A show robot raises two flat signals from a slot in its lid; this is the right-hand one. Each is turned directly by a small servo under the lid. Datum: the servo shaft's axis where the part's foot sits.

- Shaft: 21 teeth, 4.8 mm across, reaches 2.5 mm into the part, with an M2 thread in its end. It points inward to the lid's centreline and 18° upward.
- Slot: from 16 mm behind the shaft to 70 mm ahead. The centreline is 9.5 mm inward, and the other signal has the far half. The slot's edge is 6.5 mm outward.
- The lid's top is 16 mm above. Stowed, the signal lies below it, pointing forward.
- It swings up by 95° within 0.3 s. The servo gives 0.06 N m continuously.
- It should be seen from afar. Ten a year.

To be seen, the blade should fill the slot: 68 mm long leaves 2 mm in front, and 12 mm wide keeps it 0.9 mm inside the centreline, clear of its twin.

A short crank sets the blade 9 mm off the shaft. Stowed, its highest corner then lies at 12 cos 18° + 12 sin 18° = 15.1 mm, 0.9 mm under the lid's top. Raised, the crank puts the blade behind the shaft, within the 16 mm there.

It's printed in PETG on edge, so the layers run along the 3 mm blade, and then painted. A few grams ask about 0.001 N m of the servo.

The hub is 10 mm across and 4.5 mm thick. Its 4.7 mm socket is pressed onto the 4.8 mm spline, whose teeth cut their own grip, and an M2 screw holds it. The blade's free corner is rounded to 4 mm.

The part in CadQuery (millimetres):

```python
"""Right aerial, as stowed: z runs from the servo along its shaft, -x points forward, and y points up, leaning 18° outward."""

import cadquery as cq

CLEAR = {2: 2.4, 2.5: 2.9, 3: 3.4, 4: 4.5, 5: 5.5}  # ISO 273, medium
AERIAL_L = 68
AERIAL_W = 12
AERIAL_T = 3
AERIAL_CRANK = 9
STAFF_W = 8
HUB_D, HUB_T, SPLINE_HOLE = 10, 4.5, 4.7
SERVO_COLLAR = 10.8
SERVO_TIP = 13.8
HUB_Z = SERVO_COLLAR + 0.5


def spline_socket():
    """Takes the 21-tooth spline of a micro servo from below, and its M2 screw from above."""
    spline = cq.Workplane("XY").circle(SPLINE_HOLE / 2).extrude(SERVO_TIP - HUB_Z)
    screw = cq.Workplane("XY").circle(CLEAR[2] / 2).extrude(HUB_T)
    return spline.union(screw)


hub = cq.Workplane("XY").circle(HUB_D / 2).extrude(HUB_T)
staff = cq.Workplane("XY").box(STAFF_W, AERIAL_CRANK + AERIAL_T, HUB_T, centered=(True, False, False))
blade = (
    cq.Workplane("XZ", origin=(0, AERIAL_CRANK, 0))
    .polyline([(0, 0), (0, HUB_T), (-STAFF_W, HUB_T), (-2 * STAFF_W, AERIAL_W), (-AERIAL_L, AERIAL_W), (-AERIAL_L, 0)])
    .close()
    .extrude(-AERIAL_T)
    .edges("|Y").edges("<X").edges(">Z")
    .fillet(AERIAL_W / 3)
)
aerial = hub.union(staff).union(blade).cut(spline_socket())

result = aerial
```
